- Covers the ring of screws where two robot arm pieces join, and keeps coolant mist and dust out of them.
- Sits on a round neck, Ø79 and 7.5 mm long. Datum: the neck's end face.
- Six countersunk M3 screws lie round the neck, 3.75 mm from that face, with their heads 0.15 mm below its surface. The countersinks are 7 mm across.
- Behind the neck the piece steps up to Ø84. On some joints the next piece turns 0.5 mm beyond the end face, so nothing may reach past it.
- It must come off by hand for service and go back on, and must not creep round in use.
- 1,600 a year.

Something that holds itself on without a fastener has to be elastic. I take NBR, which stands cutting oil and coolant, and mould it as a plain ring.

The bore is Ø77.2, so the neck stretches it by 2.3%. That is enough to grip, and a thumb can still roll it off. It is 7.5 mm wide, the full length of the neck. The countersinks leave only 0.25 mm of neck on either side, so a narrower band would uncover their edges. It ends level with the neck's face and stays clear of the turning piece.

Moulded outside diameter is 84 mm, which makes the ring 3.4 mm thick. Stretched on the neck it stands about 0.9 mm proud of the Ø84 body. Both outer edges have a 0.6 mm radius, so sleeves and fingers do not catch them.

The model, in CadQuery:

```python
"""Small band."""

import cadquery as cq

BAND_STRETCH = 0.978

r = 42  # outside radius
neck = 7.5  # length under the band, a little long to cover the countersinks
band = 2.5  # depth of the neck below the outside radius; the ring itself is r - bore thick

bore = round(BAND_STRETCH * (r - band), 1)

result = (
    cq.Workplane("XY")
    .circle(r)
    .extrude(-neck)
    .edges("%CIRCLE")
    .fillet(0.6)
    .faces(">Z")
    .workplane(origin=(0, 0, 0))
    .hole(2 * bore)
)
```
